The drawer of a coffee mill is a tray whose two side walls carry it along a wooden base board. Taking that board as zero height, a plywood floor 3 mm thick lies with its underside at 4 mm and reaches 1.7 mm past the side's inner face. The tray's front and back walls are 50 mm high. Each has a rebate at its end, 6 mm wide and 3 mm deep, that takes the end of the side, and the bottoms of these rebates are 104 mm apart. A fixed strip 51 mm above the board keeps the open drawer from tipping. The tray holds 50 g of ground coffee, is brushed out dry and never washed. With two in each mill, 20,000 are made a year.

This wall slides on its lower edge, holds the floor and bears up against the strip when the drawer is open. Beech suits it, because it is hard and close-grained and wears smooth. I leave it bare, so no varnish touches the coffee or sticks on the slide.

It is 104 mm long and 6 mm thick, to fill the rebates. At 50 mm high it is level with the front and back and runs 1 mm below the strip.

The floor sits in a groove 2 mm deep and 3.3 mm wide. That leaves 0.3 mm beyond the floor's edge and 0.3 mm in height, and still 4 mm of wood behind the groove. Below the groove 3.85 mm remains to carry the floor. The groove runs out at both ends, so it is one straight pass on the router, and the rebated walls hide its ends.

The part in CadQuery (millimetres):

```python
"""Tray side, lying with its inner face up; y is the height above the base board."""

import cadquery as cq

FINGER, FINGERS, RAIL_FINGERS = 5.1, 18, 8
WALL_H, RAIL_H = FINGERS * FINGER, RAIL_FINGERS * FINGER
HEADROOM = 1
TRAY_L = 110
TRAY_T = 6
REBATE = 3
TRAY_H = WALL_H - RAIL_H - HEADROOM
FLOOR_T, FLOOR_Z, GROOVE, FLOOR_PLAY = 3, 4, 2, 0.3
SIDE_L = TRAY_L - 2 * (TRAY_T - REBATE)
length = SIDE_L

wall = (
    cq.Workplane("XY")
    .box(length, TRAY_H, TRAY_T, centered=(True, False, False))
    .faces(">Z")
    .workplane(origin=(0, FLOOR_Z + FLOOR_T / 2, TRAY_T))
    .rect(length, FLOOR_T + FLOOR_PLAY)
    .cutBlind(-GROOVE)
)

result = wall
```
